Clockwork for a crawling toy needs its gear-side housing, 200,000 a year. Datum: winding arbor's axis, seen from the knob; x to the tail, y up; levels rise from this part's outer back towards the knob. All mm.

- Shafts: arbor 1.8 at 0, 0; crank shaft 3.2 at 7.2, 0; 1.6 journals at 13.18, −0.52; 16.78, 3.08; 19.03, −0.81. Gears fill levels 1.1 to 4.8; tip radii 6.3, 5.1 and 4.2 on arbor, crank shaft and first journal.
- A partition closes it at level 4.9. The spring cover beyond has 1.32 bores, levels 5.9 to 8.2, at −6, −5.6; 11, 5.8; 21.1, 5.7, reached through 1.5 holes. Its two hooks grip this part's back at x −8 and 23.
- Chassis: supports at y −7.5 from x −5.9 to −4.6, and at y −6.3 from x 7.2 to 9.6 and behind x 19. The shell's ribs cap the case at y 7.7.
- The tail's slotted tongue runs below, y −10.3 to −8.5; slot 2.4 wide, centred on level 4. Stretched, its front end is at x 15.1; a strap stands at x 19, above y −8.4. Stop the tail there against 90 N.

The housing is also the toy's tail stop. A fin, 3.6 mm long and 1.8 mm thick, hangs from the case into the tongue's slot and stands 0.1 mm from the strap. When the tail is pulled, the slot's end pushes it against that strap. The load acts only about 1 mm below the strap's edge: 90 × 1 / (1.8 × 3.6² / 6) = 23 MPa, which acetal bears.

Acetal also lets the shafts run straight in moulded holes, 0.1 mm larger than the journals, with no bushes. The back is 1 mm thick, the side walls 0.95 mm. All five holes and the three 1.4 mm pins come from the same core of the injection mould, so their places agree. The pins press into the cover's bores by 0.08 mm and hold the motor shut together with the hooks.

The underside steps up behind the arbor, where the smaller wheels need less room and two of the case's three supports stand higher.

CAD program (CadQuery, mm):

```python
"""Gear case. The right half of the motor's case. Its fin drops into the tongue's slot and stands against a strap, where it keeps the tail on."""

import math
import cadquery as cq

FINE_PLAY = 0.1  # on the diameter of a clockwork bearing
POINT = 0.2  # on the ends of thin shafts and pins
ARBOR_D = 1.8
TONGUE_Z = 3.2
FIN_L = 3.6
FIN_W = 1.8
UPPER_STRAPS = [(25.2, 27.6), (37, 42.3)]
CRADLE_GAP = 0.1
ARBOR_AT = (18, 13.5)
CASE_WALL = 1
CASE_PLAN = [(-8, -7.5, 2), (4.6, -7.5, 2), (6.4, -6.3, 2), (23, -6.3, 2), (23, 7.6, 2), (-8, 7.6, 5.4)]  # corners and their radii
CASE_PINS, CASE_PIN_D, CASE_BOSS_D = [(-6, -5.6), (11, 5.8), (21.1, 5.7)], 1.4, 3.2
GEAR_ROOM_TOP = 4.9
CASE_PIN_TOP = 8.2
MODULE = 0.3
MAIN_TEETH = 40
CRANK_GEAR_TEETH = 32
THIRD_TEETH = 26
PINION_TEETH = 8
THIRD_WAY, ESCAPE_WAY, FORK_WAY, FORK_DISTANCE = -5, 45, -60, 4.5
JOURNAL_D = 1.6
CRANK_SHAFT_D = 3.2


def polar(r, angle, about=(0, 0)):
    return (about[0] + r * math.cos(math.radians(angle)), about[1] + r * math.sin(math.radians(angle)))


CRANK_AT = (MODULE * (MAIN_TEETH + PINION_TEETH) / 2, 0)
THIRD_AT = polar(MODULE * (CRANK_GEAR_TEETH + PINION_TEETH) / 2, THIRD_WAY, CRANK_AT)
ESCAPE_AT = polar(MODULE * (THIRD_TEETH + PINION_TEETH) / 2, ESCAPE_WAY, THIRD_AT)
FORK_AT = polar(FORK_DISTANCE, FORK_WAY, ESCAPE_AT)
CASE_STEP = CASE_PLAN[3][1]
FIN_X = UPPER_STRAPS[1][0] - CRADLE_GAP - FIN_L


def case_plan(inset=0):
    plan = cq.Wire.makePolygon([cq.Vector(x, y, GEAR_ROOM_TOP) for x, y, _ in CASE_PLAN], close=True)
    for x, y, radius in CASE_PLAN:
        corner = min(plan.Vertices(), key=lambda v: math.hypot(v.X - x, v.Y - y))
        plan = plan.fillet2D(radius, [corner])
    if inset:
        plan = plan.offset2D(-inset)[0]
    return cq.Workplane("XY", origin=(0, 0, GEAR_ROOM_TOP)).newObject([plan]).toPending()


def bearing_holes(arbor, crank):
    """The five holes that are in line through the case."""
    holes = cq.Workplane("XY")
    for place, d in (((0, 0), arbor), (CRANK_AT, crank), (THIRD_AT, JOURNAL_D), (ESCAPE_AT, JOURNAL_D), (FORK_AT, JOURNAL_D)):
        holes = holes.moveTo(*place).circle((d + FINE_PLAY) / 2)
    return holes


fin = (
    cq.Workplane("XY", origin=(FIN_X - ARBOR_AT[0], TONGUE_Z + 0.1 - ARBOR_AT[1], GEAR_ROOM_TOP - FIN_W))
    .box(FIN_L, ARBOR_AT[1] + CASE_STEP - TONGUE_Z + 0.2, FIN_W, centered=False)
    .edges("|Z and <Y")
    .chamfer(POINT)
)

bosses = (
    cq.Workplane("XY", origin=(0, 0, CASE_WALL))
    .pushPoints(CASE_PINS)
    .circle(CASE_BOSS_D / 2)
    .extrude(GEAR_ROOM_TOP - CASE_WALL, taper=0.6)
)
pins = (
    cq.Workplane("XY", origin=(0, 0, GEAR_ROOM_TOP))
    .pushPoints(CASE_PINS)
    .circle(CASE_PIN_D / 2)
    .extrude(CASE_PIN_TOP - GEAR_ROOM_TOP)
    .faces(">Z")
    .edges()
    .chamfer(POINT)
)

case = (
    case_plan()
    .extrude(-GEAR_ROOM_TOP, taper=0.6)
    .cut(case_plan(CASE_WALL - 0.05).extrude(CASE_WALL - GEAR_ROOM_TOP, taper=0.6))
    .union(bosses)
    .union(pins)
    .cut(bearing_holes(ARBOR_D, CRANK_SHAFT_D).extrude(CASE_WALL))
    .union(fin)
)

result = case
```
